A video board in a small drone turns 1.3 W into heat, and this part must carry it into the air that blows through the hull in flight. From the centre of the board's top face (20 mm across, 26 mm along, y rearward): a self-adhesive thermal pad, 9 x 16 x 0.5 mm, lies at y -1; two 3 mm roof posts come down onto the board at x -6.6, y -7.5 and x 6.6, y 4.5; another board ends at y -15 and an antenna wire leaves the board downward at y 11. The hull is 22 mm wide inside at the level just above the pad and wider below, leads cross under the board's long edges from 6.1 mm below its top, every gram counts, and 100,000 are needed a year.

Sheet aluminium 0.5 mm thick spreads heat well and weighs about 1 g here. At this volume a progressive die makes it from strip.

A flat plate over the board would lie close under the roof, so I bend both sides down into flanges that hang in the moving air. The saddle is 21.6 mm wide outside, which fits the hull, and clears the board by 0.3 mm a side. It is 7 mm high, and its flanges end 0.1 mm above the leads. At 23.4 mm long it stays between the next board and the antenna.

About 11 cm² of surface meets the moving air: the outside and the flanges' inner faces. The plate's underside, 0.5 mm above the warm board, gets no draught. At 40 W/m²K, a fair guess for the draught, 1.3 W warms it by some 30 K. In still air it would be several times that, so the board needs its own cut-out on the ground.

Two 3.3 mm holes fit over the roof posts and locate the saddle. The bends have a 0.5 mm inner radius, equal to the thickness.

The part in build123d (millimetres):

```python
"""Heat spreader. A saddle over the video board, whose flanges hang in the air that passes through the hull. Its holes fit over the roof posts.

The origin lies on top of the thermal pad, 0.5 mm above the board's top and 2.5 mm ahead of its centre.
VIDEO_SCREWS and SPREADER_Y are measured along the drone, where the board's centre is at y 23.5.
"""

from build123d import *

VIDEO_SCREWS = [(-6.6, 16), (6.6, 28)]
SPREADER_Y, SPREADER_L, SPREADER_W, SPREADER_H, SPREADER_T, SPREADER_HOLE = 21, 23.4, 21.6, 7, 0.5, 3.3


def at_z(z):
    return Plane.XY.offset(z)


def at_y(y):
    """A plane with x across and z up, facing the nose."""
    return Plane.XZ.offset(-y)


with BuildPart() as saddle:
    with BuildSketch(at_y(SPREADER_L / 2)):
        for inset, mode in ((0, Mode.ADD), (SPREADER_T, Mode.SUBTRACT)):
            with Locations((0, SPREADER_T - inset)):
                RectangleRounded(SPREADER_W - 2 * inset, 2 * SPREADER_H, 2 * SPREADER_T - inset, align=(Align.CENTER, Align.MAX), mode=mode)
    extrude(amount=SPREADER_L)
    split(bisect_by=at_z(SPREADER_T - SPREADER_H), keep=Keep.TOP)
    with Locations(*[(x, y - SPREADER_Y) for x, y in VIDEO_SCREWS]):
        Cylinder(SPREADER_HOLE / 2, 4 * SPREADER_T, mode=Mode.SUBTRACT)

result = saddle.part
```
